The front idler of a rubber track turns on two 20 × 47 × 14 ball bearings in a hub 48 mm long, bearings flush with its ends. The hub stands between two fork cheeks 54.6 mm apart, on an M12 through bolt. One piece is needed at each end to fill the space between bolt and bearing bore and to hold the hub off the cheek. The bolt clamps the whole stack through the inner rings, which are 28.6 mm across outside, and through a loose spacer between them, 20 mm long with a 20.5 mm bore. The wheel must slide into its fork by hand with about half a millimetre to spare. Load is up to 2.3 kN a bearing. Water and mud reach it. 1,200 a year.

A collared bush does both jobs. Its 19.97 mm body slides into the standing inner ring, since only the turning outer ring needs a press fit. The 12.5 mm bore passes the M12 bolt and leaves 3.7 mm of wall.

The collar is 3 mm thick. Two of them and the 48 mm hub make 54 mm, so the wheel enters its fork with 0.6 mm of play before the bolt draws the cheeks in. At 26 mm across, the collar bears on the inner ring alone and stays clear of the seal.

The body is 23 mm long: 14 mm through the bearing and 9 mm on into the spacer, which it centres. Two bushes leave 2 mm between their ends, so the clamping force goes through rings and spacer.

It is turned from free-cutting bar, as nothing is welded to it, and zinc plated. Chamfered ends ease assembly.

CAD program (FreeCAD, mm):

```python
"""Idler bush."""

import FreeCAD as App
import Part
from FreeCAD import Vector

LEAD_IN = 0.5
COLLAR_LEAD_IN = 1
WHEEL_BEARING, AXLE_BORE = (20, 47, 14), 12.5  # 6204
BUSH_COLLAR = 3
BUSH_SLIP = 0.03  # g6 once plated, for the standing inner rings


def rims(part, *heights):
    """The round edges of a turned piece at these heights."""
    return [e for e in part.Edges if isinstance(e.Curve, Part.Circle) and any(abs(e.Curve.Center.z - z) < 1e-3 for z in heights)]


def collared_bush(d, length, collar_d, collar):
    """A bush with its collar below z = 0; an M12 bolt clamps the collar against the bearing's inner ring."""
    bush = Part.makeCylinder(d / 2, length)
    bush = bush.fuse(Part.makeCylinder(collar_d / 2, collar, Vector(0, 0, -collar))).removeSplitter()
    bush = bush.cut(Part.makeCylinder(AXLE_BORE / 2, 2 * (length + collar), Vector(0, 0, -(length + collar))))
    for z, lead_in in ((length, LEAD_IN), (-collar, COLLAR_LEAD_IN)):
        bush = bush.makeChamfer(lead_in, [e for e in rims(bush, z) if e.Curve.Radius > AXLE_BORE / 2 + 1])
    return bush


result = collared_bush(WHEEL_BEARING[0] - BUSH_SLIP, WHEEL_BEARING[2] + 9, 26, BUSH_COLLAR)
Part.show(result)
```
